Rear wall for a sheet-steel tap-off box that sits on busbar trunking, 10,000 a year. Take x from the middle, seen from outside, and z from the box's underside.

It closes a welded channel 202 wide and 84 high. The trunking's top is at z = -1.5 and it is 167 wide, with upright edges 13 high. Its top is sunk to z = -5 between x = 10 and 68 each side, and to -2.7 in the middle. Leave about 1 mm above it. The branch cable can pull the box sideways with 150 N, and this wall should pass that to the trunking's edges.

Two shafts end here in 3.3 mm journals at x = ±93, z = 7. An M5 earth stud goes at x = -40, z = 78, and an M4 stud at x = -16, z = 69. The lid's foam presses forward on the outside of the wall, up to z = 88; the lid's underside is at 90.5. The lid swings down behind, so nothing may stick out.

Everything here lies in one plane, so it is a flat blank of 1.5 mm DC01, stamped, welded in and powder-coated. With no bends and no cable entry, nothing stands in the lid's way.

The lower edge follows the trunking at 1 mm: z = -4 over the sunk panels and -1.7 over the middle.

Two legs run down to z = -15, past the full height of the trunking's edges. Their inner sides are at x = ±84.25, which gives 0.75 of play, and a 4 mm radius leads them on. The radius starts at z = -11, which is the lowest point of contact. With 150 N there, a leg 15.75 wide sees 150 x 11 / 62 = 27 MPa at its root.

Above the channel, a lip between x = ±92 rises to z = 88.5 and gives the foam its seat, 2 mm below the lid.

The journal holes are 3.5. The studs are clinched flush into 5 and 4 mm holes, so neither hole stays open. The M5 stud's thread and the seat round it on the inside are masked from the powder, so that the earth connection bears on bare steel.

CAD program (OpenSCAD, mm):

```openscad
// Rear wall.

$fn = 96;

M4 = 4;
M5 = 5;
HOUSING_W = 167;
PANEL_X = [9.6, 67.7];
RIB_X = 6.6;
BOX_W = 202;
BOX_H = 84;
BOX_T = 1.5;
SKIRT_H = 4;
SKIRT_X = 66.5;
SKIRT_RIB = 1.7;
PLATE_W = 200;
LEG_X = HOUSING_W / 2 + 0.75;
REAR_LEG_BOTTOM = -15;
LEG_LEAD = 2;
// the rear wall's seat for the gasket
REAR_LIP_X = 92;
REAR_LIP_TOP = 88.5;
SHAFT_X = 93;
SHAFT_Z = 7;
JOURNAL_D = 3.3;
SHAFT_PLAY = 0.2;
WALL_STUD = [40, 78];
CLAMP_AHEAD = 24;
CLAMP_ASIDE = 9;
WALL_CLAMP = [WALL_STUD[0] - CLAMP_AHEAD, WALL_STUD[1] - CLAMP_ASIDE];

function xy(p) = [p[0], p[1]];
function unit(v) = v / norm(v);

// The arc of radius r that rounds corner p between its neighbours a and b
function arc(a, p, b, r) =
    let (
        u = unit(a - p),
        v = unit(b - p),
        angle = acos(u * v),
        centre = p + unit(u + v) * r / sin(angle / 2),
        start = p + u * r / tan(angle / 2) - centre,
        from = atan2(start[1], start[0]),
        sweep = (cross(u, v) < 0 ? 1 : -1) * (180 - angle),
        steps = ceil($fn / 4)
    )
    [for (i = [0 : steps])
        let (t = from + sweep * i / steps)
        centre + r * [cos(t), sin(t)]];

// A flat outline; a third number rounds that corner.
module outline(points) {
    n = len(points);
    polygon([
        for (i = [0 : n - 1])
            let (p = points[i])
            each len(p) == 3
                ? arc(xy(points[(i + n - 1) % n]), xy(p), xy(points[(i + 1) % n]), p[2])
                : [p]
    ]);
}

function mirrored(half) = concat(
    [for (i = [len(half) - 1 : -1 : 0])
        let (p = half[i])
        len(p) == 3 ? [-p[0], p[1], p[2]] : [-p[0], p[1]]],
    half
);

module shaft_holes(d) {
    for (x = [-SHAFT_X, SHAFT_X])
        translate([x, SHAFT_Z]) circle(d = d);
}

// The lower edge follows the housing.
module wall_blank(corner, top = []) {
    skirt = [
        [RIB_X, -SKIRT_RIB],
        [PANEL_X[0] + 0.5, -SKIRT_H],
        [SKIRT_X, -SKIRT_H],
        [SKIRT_X + SKIRT_H, 0]
    ];
    outline(mirrored(concat(skirt, corner, [[BOX_W / 2, BOX_H]], top)));
}

// Its two short legs take the pull of the branch cable off the plug.
// The lid swings down behind it, so it has no cable entry.
edge = PLATE_W / 2;
lip = [[REAR_LIP_X, BOX_H], [REAR_LIP_X, REAR_LIP_TOP, 1]];

// The outside lies at y = 0
translate([0, BOX_T, 0])
rotate([90, 0, 0])
linear_extrude(BOX_T)
difference() {
    wall_blank([
        [LEG_X, 0, 1],
        [LEG_X, REAR_LEG_BOTTOM, 2 * LEG_LEAD],
        [edge, REAR_LEG_BOTTOM, 1],
        [edge, 0],
        [BOX_W / 2, BOX_T]
    ], lip);
    shaft_holes(JOURNAL_D + SHAFT_PLAY);
    // The earth strap's studs are clinched flush, below the gasket's seat
    translate([-WALL_STUD[0], WALL_STUD[1]]) circle(d = M5);
    translate([-WALL_CLAMP[0], WALL_CLAMP[1]]) circle(d = M4);
}
```
